- Floor of a camera drone's centre frame. It ties four folding arms and two leg drives together and carries electronics, the battery packs and, hung below, the gimbal with its camera.
- Datum: frame centre, x to the right leg, y to the rear.
- Arm hinges at 45°, 135°, 225° and 315°: M4 screws at radii 142 and 160, 23.6 mm each side of the arm's line.
- Leg drives: M4 at x ±145 and ±164, y ±14.
- M3 screws at (±20, ±160), (±54, ±36), (±106, ±49), (±25, 57) and (±25, 87).
- Tray, gimbal and camera, about 8 kg, hang from the screws at (±54, ±36). The battery packs and their shelf, 5 kg, stand on those at (±106, ±49).
- Folded arm roots, 36 mm wide, reach in to radius 154.
- Leads pass through near radius 102 on each arm's line, near x ±113, near x ±52 and, at the rear, near y 114.
- Stuck on top: a 54 × 40 controller at the centre, a 40 × 26 receiver at y −72.
- Each hinge pulls outward with up to 1.5 kN.
- A landing at three times the aircraft's weight pulls each leg drive outward with 1.7 kN, and triples the weight of all that the plate carries.
- Outdoors, dry; 150 a year.

Arms and legs pull the plate in its own plane, and the load it carries bends it. A flat sheet is enough for both. I cut a 344 mm disc from 2.5 mm 6061-T6 by laser, with every hole and window in the same cut, break all edges on both faces by 0.3 mm, then anodise it.

Four M4 screws share a hinge's 1.5 kN. Each bears on the sheet with 375 / (4 × 2.5) = 38 MPa. A leg drive's four share 1.7 kN: 425 / (4 × 2.5) = 43 MPa. On each side of the drive the sheet narrows to 9.7 mm, between the side window and the round hole next to it: 850 / (9.7 × 2.5) = 35 MPa.

Notches 37 mm wide reach in to radius 146, so a folded arm root passes with 0.5 mm each side and 8 mm behind it. Windows of 48 × 44 mm on the arm lines and 44 × 68 mm at the sides pass the leads and save weight. The strips that run inward beside each arm window stay at least 22 mm wide: 750 / (22 × 2.5) = 14 MPa. In a landing the 13 kg that the plate carries weigh 383 N. Even if only the four strips beside the side windows took this, 96 N each over 80 mm with both ends held from tilting, they would bend with 96 × 80 / 2 = 3840 N mm, which gives 3840 / (22 × 2.5² / 6) = 168 MPa. A leg drive's pull adds 850 / (22 × 2.5) = 15 MPa. That makes 183 MPa, and 6061-T6 yields at 240 MPa. The window corners are rounded by 8 to 12 mm, which keeps stress low. It is the broken edges that spare the leads. The middle stays solid under the controller.

The part in CadQuery (millimetres):

```python
"""Lower plate."""

import math
import cadquery as cq


def quad(x, y):
    return [(x, y), (-x, y), (-x, -y), (x, -y)]


def polar(r, angle):
    return r * math.cos(math.radians(angle)), r * math.sin(math.radians(angle))


CLEAR = {2: 2.4, 2.5: 2.9, 3: 3.4, 4: 4.5, 5: 5.5, 6: 6.6}
PLATE_R = 172
PLATE_T = 2.5
FRAME_POSTS = quad(20, 160)
TRAY_POSTS = quad(54, 36)
SHELF_POSTS = quad(106, 49)
GEAR_Y = 72
GEAR_HOLES = quad(25, 15)
ARM_ANGLES = (315, 225, 135, 45)
HINGE_R = 172
SLEEVE_W = 36
CHEEK_T, CHEEK_Y, CHEEK_SCREWS = 8, 19.6, (-30, -12)
LEG_X = 222
RETRACT_MOUNTS = [(x, y) for x in (-77, -58) for y in (-14, 14)]


def turned(point, angle):
    (x, y), (c, s) = point, polar(1, angle)
    return x * c - y * s, x * s + y * c


def windows(r, count, start, length, width, corner):
    """Rounded rectangular cutters, spaced evenly on a circle."""
    return (
        cq.Workplane("XY")
        .polarArray(r, start, 360, count)
        .rect(length, width)
        .extrude(PLATE_T)
        .edges("|Z")
        .fillet(corner)
    )


HINGE_SCREWS = [turned((HINGE_R + x, s * (CHEEK_Y + CHEEK_T / 2)), a) for a in ARM_ANGLES for s in (-1, 1) for x in CHEEK_SCREWS]
FRAME_SCREWS = HINGE_SCREWS + [turned((LEG_X + x, y), a) for a in (0, 180) for x, y in RETRACT_MOUNTS]
GEAR_SCREWS = [(x, GEAR_Y + y) for x, y in GEAR_HOLES]

plate = (
    cq.Workplane("XY")
    .circle(PLATE_R)
    .extrude(PLATE_T)
    .cut(windows(PLATE_R, 4, 45, 52, SLEEVE_W + 1, 4))  # the folded sleeves lie in these notches
    .cut(windows(102, 4, 45, 48, 44, 10))  # arm leads
    .cut(windows(113, 2, 0, 44, 68, 10))  # battery leads
    .cut(windows(52, 2, 0, 32, 44, 8))  # signal leads
    .cut(windows(126, 2, 90, 36, 84, 12))
)
plate = (
    plate.faces(">Z")
    .workplane(origin=(0, 0, PLATE_T))
    .pushPoints(quad(138, 54) + quad(61, 135))
    .hole(2 * 13)
    .faces(">Z")
    .workplane(origin=(0, 0, PLATE_T))
    .pushPoints(FRAME_SCREWS)
    .hole(CLEAR[4])
    .faces(">Z")
    .workplane(origin=(0, 0, PLATE_T))
    .pushPoints(FRAME_POSTS + TRAY_POSTS + GEAR_SCREWS + SHELF_POSTS)
    .hole(CLEAR[3])
)

result = plate
```
